- Houses the forward driving camera on the nose of a tracked robot that meets mud, knocks and the hose.
- Datum: the camera's axis where it meets the nose's flat front face; z forward, y up.
- Camera module: 33.8 mm across from z = 12 to 40, then a lens barrel 21.8 mm across to z = 44. It is bonded in, and gives off 1.5 W.
- The nose's wall is 5 mm thick, with a 14 mm lead hole on the axis and 4.5 mm holes at y = ±23. M4 × 12 screws come from behind. The case's back is bedded on the wall in non-setting sealant, which keeps water out of the open bore.
- Neighbours leave 80 mm of width and 68 mm of height, centred on the axis.
- 100 a year.

At 100 a year a block of 6061 milled on the shop's own machines needs no mould, survives knocks and carries the camera's heat away. Anodising protects it.

Everything is bored from behind, so the front has only the lens opening. A 34 mm bore, 40 mm deep, takes the module with 0.1 mm of radial room for adhesive. The last 5 mm are bored to 22 mm and form a shoulder in front of the module. The case is 45 mm long, so its rim stands 1 mm ahead of the lens barrel and takes a scrape first.

The outside is 50 × 56 mm. It is taller than wide because of the screws at ±23 mm: between each M4 thread and the bore stay 4 mm of metal, and 3 mm outside it. The threads are 9 mm deep; the screws use 7.

Edges are rounded to 3 mm, and the front has a 1 mm chamfer.

CAD program (CadQuery, mm):

```python
"""Drive camera case."""

from math import radians, tan
import cadquery as cq

DRIVE_CAMERA = (50, 56, 45)
DRIVE_CAMERA_HOLES = 23
PITCH = {4: 0.7}


def tap(m, depth, spare=2):
    """A blind thread, with the core hole so many spare pitches deeper and the drill's point."""
    core, floor = m - PITCH[m], depth + spare * PITCH[m]
    tip = floor + core / 2 * tan(radians(20))
    return (
        cq.Workplane("XZ")
        .polyline([(0, 0), (m / 2, 0), (m / 2, depth), (core / 2, depth), (core / 2, floor), (0, tip)])
        .close()
        .revolve(360, (0, 0), (0, 1))
    )


DRIVE_CAMERA_SCREWS = [(0, s * DRIVE_CAMERA_HOLES) for s in (-1, 1)]

w, h, length = DRIVE_CAMERA
part = (
    cq.Workplane("XY")
    .box(w, h, length, centered=(True, True, False))
    .edges("|Z").fillet(3)
    .faces(">Z").edges().chamfer(1)
    .faces("<Z").workplane(origin=(0, 0, 0))
    .cboreHole(22, 34, length - 5)
)
for x, y in DRIVE_CAMERA_SCREWS:
    part = part.cut(tap(4, 9).translate((x, y, 0)))

result = part
```
